- Cross wall in the welded frame of a warehouse robot. It separates the drive bay from the electronics bay and ties the frame together. 300 a year.
- Heights are from the floor plate's top, widths from the robot's middle.
- It is joined to the floor plate, to side plates with inner faces at ±290 mm, and on its rear face to two upright plates that occupy 56.6 to 63 mm on each side.
- A lift motor passes through it lengthwise, with its axis at height 56 mm. Its 100 mm round flange must go through at assembly.
- Cables cross at ±175 and ±230 mm, height 176 mm, in grommets for 40 mm holes and 3.5 mm panels.
- Two bump-stop brackets are fixed to the rear face next to the side plates, at height 109 to 118 mm. Each pushes up with as much as 1.5 kN.
- A top plate lies at 225 mm.

The loads act mainly in the wall's own plane, so a flat sheet does the job and needs no folds. I laser-cut it from 3.42 mm S235, which suits the grommets and welds readily to the frame.

It is 580 mm wide, to fill the gap between the side plates, and 208 mm high, which leaves 17 mm under the top plate.

The motor's opening is 104 mm wide and reaches 108 mm up, so the flange passes with 2 mm to spare. It runs out at the lower edge, where the floor plate closes it. Its sides stop 4.6 mm short of the two upright plates, which therefore meet sheet over their whole height. The upper corners have a 40 mm radius, and 100 mm of sheet remains above them to carry load across.

The four cable holes are cut in the same pass, with 15 mm of sheet between neighbours. The wall is powder coated with the welded frame.

The model, in build123d:

```python
"""Front bulkhead. z = 0 is the ground; the floor plate's top, from which the brief measures heights, is at z = 42."""

import math
from build123d import *

DECK_T = 2.28
PLATE_T = 3.04
FRAME_T = 3.42
CHEEK_T = 6.35
PAD_T = 9.53
WIDTH = 780
FLOOR_Z = 42
HALF_W = WIDTH / 2
SIDE_X = 290
BULKHEAD_TOP = 250
GROMMET_D = 40
DUCT_X = (175, 230)
DUCT_Z = 218
DUCTS = [(s * x, DUCT_Z) for x in DUCT_X for s in (1, -1)]
FLANGE_D = 100
LID_X = 209
LID_T = 18
PIN_D = 20
PIVOT_BUSH, PIVOT_PLAY = (PIN_D, 23, 21.5, 30, 1.5), 0.5  # ISO 3547: bore, outside, length, flange and its thickness; the end play on each side
LUG_X = LID_X + LID_T - PIVOT_BUSH[4] - PIVOT_PLAY  # serves only the rear bulkhead's openings
LUG_TOP = 160
DECK_TOP = 355
THROW = 30
ROD_L = 177
WORM_CENTRES = 75
PIVOT_H = 20
HIGH_PIVOT = DECK_TOP - DECK_T - PLATE_T - PIVOT_H
ROD_TOP = HIGH_PIVOT - PAD_T
CRANK_Z = ROD_TOP - ROD_L + THROW
LIFT_MOTOR_Z = CRANK_Z - WORM_CENTRES
BATTERY_BUFFER = (25, 25, 6, 18)
BATTERY_BUFFERS = [(-120, 135), (120, 135)]


def turns(points, closed=False):
    """The angle, in radians to the left, by which a run of straight lines turns at each point."""
    p = [Vector(*q[:2]) for q in points]
    angles = [math.atan2((b - a).cross(c - b).Z, (b - a).dot(c - b)) for a, b, c in zip([p[-1], *p], p, [*p[1:], p[0]])]
    return angles if closed else [0, *angles[1:-1], 0]


def rounded(corners):
    """A polygon; a corner's third number is its radius."""
    with BuildSketch() as sketch:
        Polygon(*(c[:2] for c in (corners if sum(turns(corners, True)) > 0 else corners[::-1])), align=None)
        for x, y, *radius in corners:
            if any(radius):
                fillet(sketch.vertices().sort_by_distance((x, y, 0))[0], radius[0])
    return sketch.sketch


motor = True

with BuildPart() as part:
    with BuildSketch(Plane.XZ):
        with Locations((0, FLOOR_Z)):
            Rectangle(2 * SIDE_X, BULKHEAD_TOP - FLOOR_Z, align=(Align.CENTER, Align.MIN))
        with Locations(*DUCTS):
            Circle(GROMMET_D / 2, mode=Mode.SUBTRACT)
        if motor:  # the lift motor's flange passes here
            half = FLANGE_D / 2 + 2
            add(rounded([(-half, 0), (half, 0), (half, LIFT_MOTOR_Z + half, 40), (-half, LIFT_MOTOR_Z + half, 40)]), mode=Mode.SUBTRACT)
        else:  # openings of the rear bulkhead, not cut in this one
            for s in (1, -1):
                add(rounded([(s * x, z) for x, z in ((LUG_X - CHEEK_T, 0), (HALF_W, 0), (HALF_W, LUG_TOP), (LUG_X - CHEEK_T, LUG_TOP))]), mode=Mode.SUBTRACT)
            with Locations(*BATTERY_BUFFERS):
                Circle(BATTERY_BUFFER[2] / 2, mode=Mode.SUBTRACT)
    extrude(amount=FRAME_T / 2, both=True)

result = part.part
```
